A drone's rotor turns on this part at up to 4,800 rpm in the open air, and it alone keeps the rotor from lifting off its bearings under 143 N of upward thrust; the motor's torque doesn't pass through it. Downward from the top face of the rotor's bell come the bell's 11.98 mm bore (0 to 9 mm), a bearing of 12 mm bore (9 to 15), a loose spacer (15 to 30.5) and a second bearing (30.5 to 36.5), with electronics 44 mm down. Above the bell, the propeller's hub has a round recess, 16.1 mm across and 3 mm deep, by which it is to be centred.

Thrust pulls the bell up, so the shaft needs a stop at each end. At the top that is a head, 16 mm across and 2.5 mm high, which holds the bell down and also centres the hub in its recess. At the bottom it is a groove for a standard 12 mm circlip, 11.5 mm across and 1.1 mm wide, placed to leave 0.3 mm for a shim that sets the end play. The groove's shoulder has 9.4 mm², so 143 N presses on it with only 15 MPa.

I turn it from 303 stainless, which cuts freely and doesn't rust in the open. The body is then ground to k5, 12.001 to 12.009 mm, in one pass over both bearing seats and the bell's seat, so that all three share one axis. That gives a light press in the bearings and 0.02 to 0.03 mm in the bell. The shaft ends 40 mm below the head, 4 mm clear of the electronics, with a 0.5 mm chamfer to start the bearings.

The model, in OpenSCAD:

```openscad
// Motor shaft. z runs upward, and the top face of the bell lies at z = 47 (MOTOR_TOP).

$fn = 96;

POD_TOP = 12;
MOTOR_TOP = 47;
PILOT_H = 1.5;
STATOR_Z = 18;
STATOR_H = 20;
BEARING_W = 6;
BEARING_ZS = [POD_TOP - PILOT_H, STATOR_Z + STATOR_H - BEARING_W];
SHAFT_D = 12.01;  // drawn at 12.01; ground to k5, 12.001 to 12.009, for the inner rings
SHAFT_HEAD_D = 16;
SHAFT_HEAD_H = 2.5;
SHAFT_END = 7;
SHIM_T = 0.3;  // chosen from 0.1 to 0.5 for a tenth of end play
CLIP_Z = BEARING_ZS[0] - SHIM_T;
CLIP_GROOVE_D = 11.5;  // DIN 471 for a 12 mm shaft
CLIP_GROOVE_W = 1.1;

// A half section, to revolve.
module motor_shaft_section() {
    r = SHAFT_D / 2;
    head = SHAFT_HEAD_D / 2;
    groove = CLIP_Z;
    polygon([
        [0, SHAFT_END],
        [r - 0.5, SHAFT_END],
        [r, SHAFT_END + 0.5],
        [r, groove - CLIP_GROOVE_W],
        [CLIP_GROOVE_D / 2, groove - CLIP_GROOVE_W],
        [CLIP_GROOVE_D / 2, groove],
        [r, groove],
        [r, MOTOR_TOP],
        [head, MOTOR_TOP],
        [head, MOTOR_TOP + SHAFT_HEAD_H - 0.5],
        [head - 0.5, MOTOR_TOP + SHAFT_HEAD_H],
        [0, MOTOR_TOP + SHAFT_HEAD_H]
    ]);
}

module shaft() {
    rotate_extrude() motor_shaft_section();
}

shaft();
```
